Eight M8 cap screws hold a thin steel gear cup to its output flange. Please design what goes between their heads and the cup, so that the cup is gripped evenly. Datum z = 0 is the free face of the cup's boss.

The boss is 52 mm in diameter; just outside it begins a 0.6 mm diaphragm that flexes and must not be touched. The screws stand on a 40 mm circle, from 22.5°, with 13 mm heads, and pull 23 kN each. They are 16 long and need at least 9 mm of thread below the 3.2 mm boss. A 25.99 spigot rises 2.8 mm in the middle.

Other parts turn 14 mm above the datum. The joint passes 382 N m by friction and sits in grease. 3,000 a year.

This is a flat ring, turned from C45 tube, parted off and drilled. It is 3 mm thick, which leaves the screws 16 − 3 − 3.2 = 9.8 mm of thread.

The screw heads reach out to 53 mm, so the ring is 54 across and supports them fully. That is wider than the 52 mm boss. The lower outer edge is therefore rounded by 1 mm: contact ends at 52, and the ring does not press on the diaphragm.

The bore is 26.2, a loose fit on the spigot, because the ring only has to lie under the heads. Holes are 9 mm. The bearing face under a 13 mm head may be only 12.33 mm across. Each head then bears on π/4 × (12.33² − 9²) = 56 mm², or 23,000/56 = 410 MPa.

The part in OpenSCAD (millimetres):

```openscad
// Clamp ring.

$fn = 96;

BREAK = 0.3;  // chamfer of small edges
CUP_PCD = 40;
CUP_BOLTS = 8;
CUP_ANGLE = 22.5;
CUP_HOLE = 9;
CLAMP_D = 54;
CLAMP_BORE = 26.2;
CLAMP_T = 3;
CLAMP_ROUND = 1;

eps = 0.01;

module circle_of(pcd, count, start = 0) {
    for (k = [0 : count - 1])
        rotate([0, 0, start + 360 * k / count])
            translate([pcd / 2, 0, 0])
                children();
}

module half_section() {
    polygon(concat(
        [[CLAMP_BORE / 2 + BREAK, 0]],
        // spares the diaphragm
        [for (i = [0 : 24])
            let (a = -90 + 90 * i / 24)
            [CLAMP_D / 2 - CLAMP_ROUND + CLAMP_ROUND * cos(a),
             CLAMP_ROUND + CLAMP_ROUND * sin(a)]],
        [[CLAMP_D / 2, CLAMP_T - BREAK],
         [CLAMP_D / 2 - BREAK, CLAMP_T],
         [CLAMP_BORE / 2, CLAMP_T],
         [CLAMP_BORE / 2, BREAK]]
    ));
}

difference() {
    rotate_extrude()
        half_section();
    circle_of(CUP_PCD, CUP_BOLTS, CUP_ANGLE)
        translate([0, 0, -eps])
            cylinder(d = CUP_HOLE, h = CLAMP_T + 2 * eps);
}
```
